- End sheet of one stator tooth in a servo motor. Twelve teeth, each 30° of the ring, lock together after winding. 720,000 a year.
- It must end the stack: it joins the sheet below, and nothing stands out of its free face.
- Sheet below: two round pegs, 1.2 across and 0.25 high, on the tooth's centre line at radius 19.8 and 22.6.
- Housing: 54 mm bore, shrunk on with 0.09 mm.
- Rotor: 34.8 across, with at least 0.3 mm of running room.
- Insulator peg: 1.4 mm, on the centre line at radius 25.1.
- Coil: about 12.5 mm² on each side of the tooth, wound before the ring is closed.
- Field: 250 Hz at 3000 rpm.

The field alternates at 250 Hz, so the tooth is built of thin coated sheet: M400-50A, 0.5 mm. A progressive die stamps it as the first sheet of its stack, free face down, and presses the pegs of the next sheet into it.

Where the other sheets carry pegs, this one is pierced with two holes of 1.18 mm. The pegs below grip by 0.02 mm and end halfway through, so the face stays flat and doesn't stick to the stack before it in the die.

The tooth is 4.4 mm wide, which leaves the coil its room between radius 18.9 and 23.7. The tip spreads to 8.6 mm and ends 0.6 mm from its neighbour at the 35.5 mm bore.

One flank of the yoke has a round dovetail of 0.55 mm radius, the other its groove with 0.02 mm of play. The dovetail's centre lies 0.35 mm past the joint, so its neck is narrower than its head and the teeth can only slide together along the axis.

The part in OpenSCAD (millimetres):

```openscad
// Stator end lamination.

$fn = 96;

FRAME = 60;
STATOR_D = 54;
TEETH = 12;
SHEET_T = 0.5;
BORE_D = 35.5;
SHRINK = 0.09;  // the housing, 54 JS7, is shrunk over the ring of teeth: at least 0.035 is left at 100 C, and at most 105 MPa arise cold
TOOTH_W = 4.4;
TIP_W = 8.6;
SLOT_IN = 18.9;
SLOT_OUT = 23.7;
SLOT_R = 0.3;
// round dovetails lock the twelve packs into a ring
DOVETAIL_R = 0.55;
DOVETAIL_AT = 25.75;
DOVETAIL_REACH = 0.35;
DOVETAIL_PLAY = 0.02;
STACK_HOLE_D = 1.5;
STACK_HOLE_Y = 25.1;
// half-sheared pegs, by which the die stacks the sheets into packs
INTERLOCK_D = 1.2;
INTERLOCK_GRIP = 0.02;
STATOR_INTERLOCKS = [[0, 19.8], [0, 22.6]];

half_pitch = 180 / TEETH;

// A point in the plane, turned about the origin.
function turned(point, degrees) =
    let (c = cos(degrees), s = sin(degrees))
    [point[0] * c - point[1] * s, point[0] * s + point[1] * c];

// The slot beside the tooth, with its inner and outer corners rounded.
module slot() {
    offset(r = SLOT_R) offset(r = -2 * SLOT_R) offset(delta = SLOT_R)
        polygon([
            [TOOTH_W / 2, SLOT_OUT], [TOOTH_W / 2, SLOT_IN],
            [TIP_W / 2, SLOT_IN], [TIP_W / 2, 0],
            [FRAME, 0], [FRAME, SLOT_OUT]
        ]);
}

// One tooth with its piece of yoke: a dovetail on one side, its groove on the other.
module stator_outline() {
    difference() {
        union() {
            difference() {
                intersection() {
                    circle(d = STATOR_D + SHRINK, $fn = 360);
                    polygon([[0, 0], turned([0, FRAME], -half_pitch), turned([0, FRAME], half_pitch)]);
                }
                circle(d = BORE_D, $fn = 360);
                slot();
                mirror([1, 0]) slot();
            }
            translate(turned([-DOVETAIL_REACH, DOVETAIL_AT], half_pitch))
                circle(DOVETAIL_R);
        }
        translate(turned([-DOVETAIL_REACH, DOVETAIL_AT], -half_pitch))
            circle(DOVETAIL_R + DOVETAIL_PLAY);
    }
}

module stator_sheet() {
    difference() {
        stator_outline();
        translate([0, STACK_HOLE_Y]) circle(d = STACK_HOLE_D);
        for (place = STATOR_INTERLOCKS)
            translate(place) circle(d = INTERLOCK_D - INTERLOCK_GRIP);
    }
}

linear_extrude(SHEET_T) stator_sheet();
```
